Each rotor mast of a small helicopter runs in three bearings, and this part carries the third, a 15 x 28 x 7 mm ball bearing, midway between two side plates whose inner faces are 80 mm apart. The other two bearings set the mast's line, so this one must be able to find its place before it is fixed; it then takes up to 500 N sideways and, at rest, the rotor's weight pressing down on the inner ring. On one of the two masts a 135 mm gear turns 1 mm above the bearing's upper face, and a thin cover plate is screwed to the underside 28 mm each side of the mast, and the yearly need is 40.

With a gear 1 mm above, the block may not rise past the bearing's face, so I sink the ring flush into the top. The seat is 7 mm deep and 0.02 mm over size for retaining compound. Under it a 3 mm shoulder with a 24 mm bore carries the rotor's weight through the outer ring and stays clear of the inner one.

The block is milled from 6061, 80 mm long and 10 mm thick. It is 38 mm wide round the bearing, which leaves 5 mm of wall, and narrows to 20 mm arms. Two M3 threads in each end take screws through slightly wide holes in the side plates, so the block settles on the mast before it is tightened. Four screws share 500 N at 125 N each. M3 threads through the arms, 28 mm out, hold the cover plate, and having them in both blocks keeps one part for both masts.

The model, in build123d:

```python
"""Mast block."""

import math
from build123d import *

HALF = 40  # half the room between the side plates
PITCH = {3: 0.5, 4: 0.7, 5: 0.8, 6: 1.0}
SIDE_THREAD = 7  # depth of the M3 threads that the side plates are screwed to
LEAD_IN = 0.4
MAST_BEARING, SHAFT_BEARING = (15, 28, 7), (12, 24, 6)  # 6902, 6901
GRIP_BEARING, SWASH_BEARING = (10, 19, 5), (30, 37, 4)  # 6800, 6706
BOND = 0.02  # the thin rings slide into H7 seats; their glue is retaining compound, which lets go when heated
MAST_SEAT, SHAFT_SEAT, GRIP_SEAT, SWASH_SEAT = (size[1] + BOND for size in (MAST_BEARING, SHAFT_BEARING, GRIP_BEARING, SWASH_BEARING))
BLOCK_T, BLOCK_W, BLOCK_BOSS, BLOCK_SIDE = 10, 20, 38, 5.5
FACE_HOLE_X = 28  # the cover plate's screws, each side of the mast
X, Y, Z = Vector(1, 0, 0), Vector(0, 1, 0), Vector(0, 0, 1)
UP = (Align.CENTER, Align.CENTER, Align.MIN)
SIDES = (1, -1)


def outline(corners, plane=Plane.XY):
    """A face through corners (u, v) or (u, v, radius)."""
    points = [Vector(c[0], c[1]) for c in corners]
    runs = []
    for k, (corner, p) in enumerate(zip(corners, points)):
        if len(corner) == 2:
            runs.append([p])
            continue
        a, b = (points[k - 1] - p).normalized(), (points[(k + 1) % len(points)] - p).normalized()
        half = math.radians(a.get_angle(b)) / 2
        reach = corner[2] / math.tan(half)
        runs.append([p + a * reach, p + (a + b).normalized() * corner[2] * (1 / math.sin(half) - 1), p + b * reach])
    edges = []
    for run, following in zip(runs, runs[1:] + runs[:1]):
        if len(run) == 3:
            edges.append(Edge.make_three_point_arc(*run))
        if (following[0] - run[-1]).length > 1e-6:
            edges.append(Edge.make_line(run[-1], following[0]))
    return plane * Face(Wire(edges))


def mirrored(corners):
    """A symmetric outline from its right half."""
    return corners + [(-c[0], *c[1:]) for c in reversed(corners)]


def prism(corners, axis, start, end, mode=Mode.ADD):
    """Extrudes an outline in (y, z), (x, z) or (x, y) along the third axis."""
    plane, way = {"x": (Plane.YZ.offset(start), X), "y": (Plane.XZ.offset(-start), Y), "z": (Plane.XY.offset(start), Z)}[axis]
    extrude(outline(corners, plane), amount=end - start, dir=way, mode=mode)


def facing(spot, way):
    return Plane(origin=spot, z_dir=way).location


def bosses(d, length, way, *spots, mode=Mode.ADD):
    with Locations(*[facing(spot, way) for spot in spots]):
        Cylinder(d / 2, length, align=UP, mode=mode)


def holes(d, depth, way, *spots):
    bosses(d, depth, way, *spots, mode=Mode.SUBTRACT)


def tapped(m, depth, way, *spots):
    """Blind threads, drilled three pitches deeper."""
    holes(m, depth, way, *spots)
    holes(m - PITCH[m], depth + 3 * PITCH[m], way, *spots)


def seat(d, depth, way, spot):
    """A bearing seat with its lead-in."""
    holes(d, depth, way, spot)
    with Locations(facing(spot, way)):
        Cone(d / 2 + LEAD_IN, d / 2, LEAD_IN, align=UP, mode=Mode.SUBTRACT)


def side_threads(spots):
    for side in SIDES:
        tapped(3, SIDE_THREAD, -side * X, *[(side * HALF, y, z) for y, z in spots])


BLOCK_SCREWS = [(side * BLOCK_SIDE, -BLOCK_T / 2) for side in SIDES]

w, r = BLOCK_W / 2, BLOCK_BOSS / 2
right = [(10, r, 12), (r + 3, w, 6), (HALF, w), (HALF, -w), (r + 3, -w, 6), (10, -r, 12)]
with BuildPart() as block:
    prism(mirrored(right), "z", -BLOCK_T, 0)
    holes(MAST_BEARING[1] - 4, BLOCK_T, -Z, (0, 0, 0))
    seat(MAST_SEAT, MAST_BEARING[2], -Z, (0, 0, 0))
    holes(3, BLOCK_T, -Z, *[(side * FACE_HOLE_X, 0, 0) for side in SIDES])
    side_threads(BLOCK_SCREWS)

result = block.part
```
